- Guards the lead of a sensor in the tip of a pallet truck's fork, where pallet boards and moving linkage would otherwise catch it.
- Datum: the fork's heel end, its centre line and the underside of its 5 mm steel top.
- Lead: 3 thick, from the sensor at 1,150 to the heel. It must be replaceable, with bends of 10 radius or more.
- A cross rib stands at 1,015 to 1,020; the lead passes its corner. Near the heel the lead turns away at about 90.
- Top plate: open up to 64 from the centre line between 725 and 975. A Ø6 punch hole lies 86 from the centre line, at 778.
- Linkage pins reach 64 from the centre line. A Ø36 boss lies 26 or more below the top.
- Dust and splinters; dry floor.
- 400 a year.

The free strip under the top plate runs from 64, where the opening and the pins end, to 83, where the punch hole begins. A 12 mm tube centred at 74 fills 68 to 80 and leaves 4 and 3 mm.

S235 tube, 12 × 1, is sawn to 880 and welded against the plate, then powder coated with the fork. It needs no clips that a splinter could pull off. It hangs 12 below the top, well above the boss at 26.

The 10 mm bore leaves ample room to draw a new 3 mm lead through the full length. A square sawn edge would cut the lead as it is drawn in or rubs there, so both mouths are deburred and chamfered 0.5 inside before the tube is welded in. That leaves 0.5 of the 1 mm wall at each end.

The tube runs from 113 to 993. At the tip end that leaves 22 mm before the rib, whose open corner the lead then passes. At the heel it ends short of the point where the lead turns off.

The model, in build123d:

```python
"""Wire tube, drawn about its own axis: z runs from its heel end toward the fork's tip.

In the fork, z = 0 lies 113 from the heel end; the axis lies 74 from the centre line, toward the truck's middle, and 6 below the top plate's underside.
"""

from build123d import *

TUBE_X = (150, 1030)  # its ends from the truck's origin, which lies 37 before the fork's heel end: 113 and 993 from that
UP = (Align.CENTER, Align.CENTER, Align.MIN)


def disc(d, z0, z1, at=((0, 0),), mode=Mode.ADD):
    with Locations(*((x, y, min(z0, z1)) for x, y in at)):
        Cylinder(d / 2, abs(z1 - z0), align=UP, mode=mode)


def holes(d, at, z0=-500, z1=500):
    disc(d, z0, z1, at, Mode.SUBTRACT)


def ring(bore, outside, width, edge=0):
    with BuildPart() as part:
        disc(outside, 0, width)
        if edge:
            chamfer(part.edges().filter_by(GeomType.CIRCLE), edge)
        holes(bore, [(0, 0)], 0, width)
    return part.part


WIRE_TUBE = (10, 12, TUBE_X[1] - TUBE_X[0])
MOUTH = 0.5  # the chamfer inside each end, so that no sawn edge cuts the lead


def make_wire_tube():
    with BuildPart() as tube:
        add(ring(*WIRE_TUBE))
        chamfer(tube.edges().filter_by(GeomType.CIRCLE).group_by(SortBy.RADIUS)[0], MOUTH)
    return tube.part


result = make_wire_tube()
```
